The circuit boards of a small quadcopter reach 15.5 mm out from its midplane, and this part shields them on the right between a lower and an upper plate 23 mm apart. It can hold on to two round posts, 3.5 mm across, 12.4 mm from the midplane and 45.7 mm apart; measured aft from the front post and up from the lower plate, a metal tail covers that post from 20.3 mm up, and a plate with its top at 4.9 mm passes out under the cover. Three 1.4 mm wires from each of two arms cross about 15 and 39 mm aft, up to 11 mm high, the upper plate's edge is at 13.9 mm, and the propellers need everything beyond 21 mm. It bears no load but must come off without tools once the upper plate and the metal tail are removed, in a run of 500 a year.

Tool-free removal means that the cover must spring onto the posts. I print it in PA12 powder with 1.4 mm walls.

The front sleeve has a 3.42 mm bore on the 3.5 mm post and a 0.8 mm slit, so it opens slightly and grips. The rear one is a clip that leaves 120° of its post bare. A conical lead-in helps both down the posts.

The flank stands 17.2 mm out, which leaves the boards 0.3 mm inside and stays well short of the propellers. Above a crease it leans in to about 14 mm, close to the upper plate's edge. The front slopes down and passes under the metal tail.

The lower edge runs 0.3 mm above the plate beneath it. It rises to 11.5 mm in two notches for the wires, with a small vent between them.

The part in FreeCAD (millimetres):

```python
"""Right side cover.

x is measured from the midplane and y points aft, with the front post at y = -50; the lower plate's top is at z = 5.52.
It is drawn as the left cover, at +x, and mirrored to the right at the end; only the left one gets the USB window.
"""

from math import cos, radians, sin
import FreeCAD as App
import Part
from FreeCAD import Vector

BELLY = 4  # underside of the bottom plate
PLATE_T, ARM_T = 1.52, 3.42
MIDDLE_T = PLATE_T
BAY = 23  # between bottom and top plate
DECK = BELLY + PLATE_T
ARM_TOP = DECK + ARM_T
MIDDLE_TOP = ARM_TOP + MIDDLE_T
CEILING = DECK + BAY
POST_X = 12.4
FRONT_POST = (POST_X, -50)
MIDDLE_POST = (POST_X, -4.3)
POST_D = 3.5
SLEEVE_D, SLEEVE_GRIP, SLEEVE_SLIT, SLEEVE_LEAD_IN = 5.8, 0.08, 0.8, 0.4  # printed sleeves are slit, and spring onto their standoffs
COVER_WALL = 1.4
COVER_X, COVER_TOP_X, COVER_CREASE = 17.2, 14.1, 19.7
COVER_FRONT, COVER_REAR = -40, -11  # the flank is straight between these
COVER_NOSE_Z = 19
COVER_PLAY = 0.3  # round the printed pieces, where they don't grip
COVER_NOTCH_Z = 17  # the motor wires pass under this, onto the top of the drive board
COVER_CLIP_OPEN = (-10, 110)  # the rear clip leaves the standoff bare between these directions


def prism(points, along):
    """The polygon through these points, extruded along a vector."""
    return Part.Face(Part.makePolygon(points + points[:1])).extrude(along)


def sleeve_bore(towards):
    """The room in a sleeve that stands on the deck at the origin: bore, lead-in, and a slit in that direction."""
    bore = (POST_D - SLEEVE_GRIP) / 2
    room = Part.makeCylinder(bore, BAY)
    lead_in = Part.makeCone(bore + SLEEVE_LEAD_IN, bore, 2 * SLEEVE_LEAD_IN)
    slit = Part.makeBox(SLEEVE_D / 2 + 0.3, SLEEVE_SLIT, BAY, Vector(0, -SLEEVE_SLIT / 2, 0))
    slit.rotate(Vector(0, 0, 0), Vector(0, 0, 1), towards)
    return room.fuse([lead_in, slit])


def cover_flank(inset):
    """All that lies inside the side cover's outer face, or inside a face so much further in."""
    end_x, end_y = POST_X + SLEEVE_D / 2 - 0.2 - inset, MIDDLE_POST[1] - 1
    outline = [(0, FRONT_POST[1]), (end_x, FRONT_POST[1]), (COVER_X - inset, COVER_FRONT),
               (COVER_X - inset, COVER_REAR), (end_x, end_y), (0, end_y)]
    flank = prism([Vector(x, y, DECK) for x, y in outline], Vector(0, 0, BAY))
    slope = [(COVER_X - inset, COVER_CREASE), (COVER_X + 1, COVER_CREASE),
             (COVER_X + 1, CEILING), (COVER_TOP_X - inset, CEILING)]
    return flank.cut(prism([Vector(x, 0, z) for x, z in slope], Vector(0, -60, 0)))


top, sill = CEILING - COVER_PLAY, MIDDLE_TOP + COVER_PLAY
cover = cover_flank(0).cut(cover_flank(COVER_WALL))
cover = cover.fuse([Part.makeCylinder(SLEEVE_D / 2, BAY, Vector(*post, DECK)) for post in (FRONT_POST, MIDDLE_POST)])
for post, towards in ((FRONT_POST, 180), (MIDDLE_POST, sum(COVER_CLIP_OPEN) / 2)):
    cover = cover.cut(sleeve_bore(towards).translated(Vector(*post, DECK)))

clip_post = Vector(*MIDDLE_POST, DECK)
clip_opening = [clip_post] + [clip_post + Vector(2 * SLEEVE_D * cos(radians(a)), 2 * SLEEVE_D * sin(radians(a)), 0)
                              for a in COVER_CLIP_OPEN]
cover = cover.cut(prism(clip_opening, Vector(0, 0, BAY)))

# the side view: sloping nose, a notch over each arm for the motor wires, and a vent between them
side_view = [(-54, DECK), (-43.5, DECK), (-43.5, sill), (-38.5, COVER_NOTCH_Z), (-32, COVER_NOTCH_Z), (-30, sill), (-22.5, sill), (-21.5, 12.7), (-18.5, 12.7),
             (-17.5, sill), (-16, sill), (-14.5, COVER_NOTCH_Z), (-8.3, COVER_NOTCH_Z), (-7.2, sill), (-6, sill), (-6, DECK), (0, DECK), (0, top),
             (COVER_FRONT + 1, top), (-52, COVER_NOSE_Z), (-54, COVER_NOSE_Z)]
cover = cover.common(prism([Vector(0, y, z) for y, z in side_view], Vector(COVER_X + 1, 0, 0)))

result = cover.removeSplitter().mirror(Vector(0, 0, 0), Vector(1, 0, 0))
Part.show(result)
```
